- A pivot for the steering and reversing linkage behind a boat's waterjet; the same pin serves every joint.
- It fixes into a tapped M10 seat. Most seats are 16 mm deep or more. One is an 8 mm plate with a 5 mm locknut behind it.
- A moving eye, 8 mm thick, turns on the pin in a plastic bush: bore 14.2 mm, 9.5 mm long overall, 18 mm outside, with a 22 mm flange toward the seat.
- The eye needs about 1 mm of play at each end, since the faces beside it are cast and painted.
- The pin must also keep bush and eye from coming off.
- Worst load: 2.5 kN sideways, 7.5 mm from the seat, when the eye has slid out against the pin's head.
- Always in seawater, with vibration; undone with a spanner for service.
- 160 a year.

A plain bolt would let the bush run on threads, and tightening it would clamp the eye. A shoulder pin gives a smooth journal and tightens against its own seat.

It is turned from 22 mm hexagon bar in stainless 316, so the head needs no milling. The journal is 14 mm across and 11.5 mm long: 9.5 mm of bush plus 1 mm of play at each end. The 22 mm head covers the 18 mm bush and holds both bush and eye on. It is 6 mm thick.

The M10 end is 16 mm long, which fills the usual seat and passes both the thin plate and its locknut. A 7.9 mm relief lets the shoulder sit flat.

That relief is the weak section, so the seated shoulder must carry the bending. The load makes 2.5 kN × 7.5 mm = 19 N m. With 7 kN of preload the shoulder starts to lift at about 18 N m, which is too little; with 8 kN it holds to about 21 N m. Tightening to 8 kN puts some 220 MPa in the relief, pull and twist together, and annealed 316 may yield at 205 MPa. So the bar must be cold-drawn, with a yield of at least 350 MPa, and the pin must be properly tightened, with threadlocker.

The part in build123d (millimetres):

```python
"""Pivot pin. A shoulder pin from hexagon bar, M10; x = 0 is the shoulder's seat."""

from build123d import *

PIN_D, PIN_M, PIN_SHOULDER, PIN_THREAD, PIN_AF, PIN_HEAD = 14, 10, 11.5, 16, 22, 6


def outline(*points, plane=Plane.XY):
    """A closed polygon as a sketch; a third number on a point rounds that corner."""
    with BuildSketch(plane) as sketch:
        Polygon(*[p[:2] for p in points], align=None)
        for p in points:
            if len(p) > 2:
                fillet(sketch.vertices().sort_by_distance(p[:2])[0], p[2])
    return sketch.sketch


def turn(*points, mode=Mode.ADD):
    """Revolves a profile of (x, radius) about x."""
    revolve(outline(*points), Axis.X, mode=mode)


PIN_RELIEF = (-3, 3, 7.9)
PIN_PROFILE = [(-PIN_THREAD, PIN_M / 2 - 1.2), (1.2 - PIN_THREAD, PIN_M / 2), (0, PIN_M / 2), (0, PIN_D / 2 - 0.3), (0.3, PIN_D / 2), (PIN_SHOULDER, PIN_D / 2)]


def groove(start, width, root, outer=60):
    turn((start, root / 2), (start + width, root / 2), (start + width, outer), (start, outer), mode=Mode.SUBTRACT)


with BuildPart() as part:
    turn((-PIN_THREAD, 0), *PIN_PROFILE, (PIN_SHOULDER, 0))
    groove(*PIN_RELIEF)
    with BuildSketch(Plane.YZ.offset(PIN_SHOULDER)):
        RegularPolygon(PIN_AF / 2, 6, major_radius=False)
    extrude(amount=PIN_HEAD)

result = part.part
```
